At each end of its swing, a crane's outer arm meets a rubber buffer with the edge of a fork plate. The plate is 20 mm thick, but the buffer is a stack of two sleeves, 40 mm high in all, and the plate touches only the lower one. We want a part on each edge that brings the upper sleeve into use.

- It lies on the plate's upper face, flush with the plate's edge.
- Along that edge, measured from the square to the elbow's axis, the buffer touches at 147 mm. The sleeves are 36 mm across.
- A friction ring of 115 mm radius round the elbow lies on the same face.
- The arm's beam passes 30 mm above that face.

A 200 N push at the arm's tip, 1,400 mm out, becomes 1.9 kN at the buffer. It should be replaceable. 200 a year.

The aim is more contact height, so a plain bar is enough: S235, 110 x 25 mm and 15 mm thick, cut by laser, drilled, tumbled and painted. With the 20 mm plate it makes a face 35 mm high against the 40 mm stack, and both sleeves are squeezed. It stays 15 mm below the passing beam, and the heads of its screws, 8 mm high, still clear the beam by 7 mm.

It runs from 115 to 225 mm along the edge. The buffer's contact at 147 mm is therefore 32 mm from the nearer end, and the rubber never meets a corner. At that position the bar also clears the friction ring.

Three 9 mm holes, 40 mm apart, take M8 screws, so a bent bar can be changed. The contact falls between the first two. By its share of the height the bar carries 1.9 x 15 / 35 = 0.8 kN, which the clamped joint holds by friction. The bar is symmetrical, so one piece fits either edge.

The model, in CadQuery:

```python
"""Stop bar. One lies along each edge of the lower fork plate, and widens the face that meets the buffer."""

import cadquery as cq


def grid(xs, ys):
    return [(x, y) for x in xs for y in ys]


CLEAR = {3: 3.4, 4: 4.5, 5: 5.5, 6: 6.6, 8: 9, 10: 11, 12: 13, 16: 17.5, 20: 22}
STOP_BAR = (110, 25, 15)
STOP_BAR_SCREWS = grid((-40, 0, 40), (0,))

bar = (
    cq.Workplane("XY")
    .box(*STOP_BAR, centered=(True, True, False))
    .faces(">Z")
    .workplane(origin=(0, 0, STOP_BAR[2]))
    .pushPoints(STOP_BAR_SCREWS)
    .hole(CLEAR[8])
)

result = bar
```
